- Underside of the inner half of a drone's left wing.
- Datum: y out from the aircraft's centre, u aft from the root's leading edge.
- Fuselage ends at y = 122; the next wing panel starts at 625.5.
- Wooden ribs at y = 125, 260, 379.5, 415 and 625. A carbon strip 10 wide runs along u = 82.5. These hardly grow with heat.
- An upper skin meets this one at the nose and near the trailing edge.
- At y = 398 a boom hangs below: 9 mm bushes at u = 69 and 200, and a 36 × 14 connector at u = 135. A 4 mm peg stands at u = 181, y = 407.
- Must stay smooth from 20 to 60 °C.
- 40 a year.

Heat is the hard requirement. A 502 mm nylon skin grows 502 × 1.1e-4 × 40 = 2.2 mm while the skeleton stays put. Half a millimetre free at each end takes only part of that, and the rest presses on the skin.

So the skin needs a soft bond and stiffening. Low lands, 0.4 mm high, hold a thick line of elastic glue at the carbon strip and under the boom's supports. Four rows of 1 mm webs, at u = 48, 115, 161 and 207, keep the flat from buckling. They stop short of each rib. An oven test must prove it.

Sintered PA12 forms the 1.2 mm skin, webs and lands together. A lip inside the nose aligns the upper skin.

Bush holes are 10 mm, so the boom's clamping force bypasses the skin. The peg's hole is 5 mm and on the outboard side only, which refuses the wrong boom.

The model, in FreeCAD:

```python
"""Left inner lower skin.

x is the brief's u, and z runs up from the flat underside. y runs to the aircraft's right, so this left part lies at negative y, from -122.5 to -624.5.
"""

import math
import FreeCAD as App
import Part
from FreeCAD import Vector

SKIN = 1.2
BOND, GLUE_LINE = 0.2, 0.15  # room for glue: across a hole, and between a shell and what it covers
PLY = 3
THICK_PLY = 6
ROOT_Y, AILERON_Y, TIP_Y, BOOM_Y = 122, 625, 1132, 398
WING_LEAD, WING_TRAIL, WING_THICK = (0, 44), (275, 233), (35, 21.5)  # at the root, and where the tip begins
TRAILING_EDGE = 1.2
SPAR_U, CAP = 82.5, (10, 2)
BOOM_RIB = 17
RIBS = [(ROOT_Y + 3, THICK_PLY), (260, PLY), (BOOM_Y - BOOM_RIB - PLY / 2, THICK_PLY), (BOOM_Y + BOOM_RIB, PLY),
        (AILERON_Y, 2 * THICK_PLY), (755, PLY), (940, PLY), (TIP_Y, THICK_PLY)]  # y, thickness
SKIN_BOND, SKIN_GAP = 0.5, 0.5
STAND_OFF = (12, 6)
STAND_OFF_HEIGHT = 0.4
SKIN_LAP, NOSE_LIP, WEB, WEB_U = 8, (-0.12, -0.02, 0.17), 1, (48, 115, 161, 207)  # lip: its foot, knee and edge, as t of the section
PLUG_U = 135
PLUG = (36, 14, 14)
BOOM_KEY_AT = (181, 9)
BOOM_KEY = (4, 16)
BOOM_SCREWS = (69, 200)
BUSH_D = 9


def lerp(ends, values, at):
    return values[0] + (values[1] - values[0]) * (at - ends[0]) / (ends[1] - ends[0])


def flat_bottomed(thickness):
    """The wing's section. t is the root of the chord's fraction, and negative on the underside."""
    def foil(t, chord):
        x = t * t
        if t < 0:
            return thickness * chord * 0.286 * max(0, 1 + 2 * t) ** 3
        return thickness * chord * (1 - x) * (0.286 + t * (1.716 + 1.35 * x - 0.52 * x * x)) + TRAILING_EDGE * x
    return foil


def wing_station(y):
    """A station is: section, y, leading edge, trailing edge."""
    lead, trail, thick = (lerp((ROOT_Y, TIP_Y), ends, y) for ends in (WING_LEAD, WING_TRAIL, WING_THICK))
    return flat_bottomed(thick / (trail - lead)), y, lead, trail


def foil_point(station, t, inset=0):
    foil, y, lead, trail = station
    ahead, here, behind = (Vector(lead + (trail - lead) * v * v, y, foil(v, trail - lead)) for v in (t - 0.001, t, t + 0.001))
    along = behind - ahead
    along.normalize()
    return here + Vector(along.z, 0, -along.x) * inset


def reach(station, x):
    return math.sqrt((x - station[2]) / (station[3] - station[2]))


def top_of(station, x):
    return foil_point(station, reach(station, x)).z


def foil_line(station, first, last, inset=0):
    """The section's curve from t = first to t = last."""
    curve = Part.BSplineCurve()
    curve.interpolate(Points=[foil_point(station, lerp((0, 16), (first, last), k), inset) for k in range(17)],
                      Parameters=[float(k) for k in range(17)])
    return curve.toShape()


def closed(*items):
    """A section of curves and corners, each joined to the next by a straight line."""
    ends = [(item.valueAt(item.FirstParameter), item.valueAt(item.LastParameter)) if isinstance(item, Part.Edge) else (item, item)
            for item in items]
    edges = []
    for item, (_, end), (start, _) in zip(items, ends, ends[1:] + ends[:1]):
        if isinstance(item, Part.Edge):
            edges.append(item)
        edges.append(Part.makeLine(end, start))
    return Part.Wire(edges)


def peg(u, y, d, start, end):
    """Round stock along z, from start to end."""
    return Part.makeCylinder(d / 2, end - start, Vector(u, y, start))


def block(u, y, size, start, end):
    return Part.makeBox(size[0], size[1], end - start, Vector(u - size[0] / 2, y - size[1] / 2, start))


WING_HOLLOW = 0.95  # of the chord, where there is no aileron
INNER_PANEL = (ROOT_Y + SKIN_GAP, AILERON_Y - SKIN_GAP)
INNER_WEBS = [(u, ends) for u in WEB_U for ends in ((RIBS[0][0], RIBS[2][0]), (RIBS[3][0], RIBS[4][0]))]


def along_wing(span, section):
    return Part.makeLoft([section(wing_station(y)) for y in span], True)


def rear_wall(station):
    """Where the hollow of an upper skin ends."""
    return foil_point(station, math.sqrt(WING_HOLLOW), SKIN).x


def spar_lands(span, floor, roof):
    """One in each bay, between a skin and its spar cap."""
    front = SPAR_U - CAP[0] / 2
    bays = [(a[0] + b[0]) / 2 for a, b in zip(RIBS, RIBS[1:])]
    return [Part.makeBox(STAND_OFF[1], STAND_OFF[0], roof - floor, Vector(front, y - STAND_OFF[0] / 2, floor))
            for y in bays if span[0] < y < span[1]]


def lower_skin(span, webs):
    """The underside, with a lip inside the nose and webs that keep its flat from buckling. Lips and webs are open at the ribs."""
    def section(station):
        edge = rear_wall(station) + SKIN_LAP - GLUE_LINE
        return closed(foil_line(station, -0.003, -0.5), *[Vector(edge, station[1], z) for z in (0, SKIN)], foil_line(station, -0.5, -0.003, SKIN))

    def nose_lip(station):
        foot, knee, top = NOSE_LIP
        return closed(foil_line(station, foot, knee, SKIN / 2), foil_line(station, knee, top, SKIN + GLUE_LINE), foil_line(station, top, foot, SKIN + GLUE_LINE + WEB))

    def upright(station, rear):
        foot = foil_point(station, -reach(station, rear)).z + SKIN / 2
        top = min(top_of(station, rear - WEB), top_of(station, rear)) - SKIN - SKIN_BOND
        return closed(*[Vector(u, station[1], z) for u, z in ((rear, foot), (rear, top), (rear - WEB, top), (rear - WEB, foot))])

    lips = along_wing(span, nose_lip)
    lips = lips.multiFuse([along_wing(ends, lambda station: upright(station, u)) for u, ends in webs])
    for y, thickness in RIBS:
        lips = lips.cut(block(SPAR_U, y, (400, thickness + 2), -1, 40))
    skin = along_wing(span, section)
    return skin.multiFuse(lips.Solids + spar_lands(span, SKIN / 2, SKIN + STAND_OFF_HEIGHT)).removeSplitter()


def make_right_inner_lower_skin():
    part = lower_skin(INNER_PANEL, INNER_WEBS)
    part = part.multiFuse([peg(u, BOOM_Y, BUSH_D + STAND_OFF[1], SKIN / 2, SKIN + STAND_OFF_HEIGHT) for u in BOOM_SCREWS])  # under the hardpoints
    part = part.removeSplitter()
    for u in BOOM_SCREWS:
        part = part.cut(peg(u, BOOM_Y, BUSH_D + 2 * SKIN_BOND, -1, 3))
    part = part.cut(block(PLUG_U, BOOM_Y, (PLUG[0] + BOND, PLUG[1] + BOND), -1, 3))
    part = part.cut(peg(BOOM_KEY_AT[0], BOOM_Y + BOOM_KEY_AT[1], BOOM_KEY[0] + 1, -1, 3))
    return part.removeSplitter()


def make_left_inner_lower_skin():
    return make_right_inner_lower_skin().mirror(Vector(0, 0, 0), Vector(0, 1, 0))


result = make_left_inner_lower_skin()
Part.show(result)
```
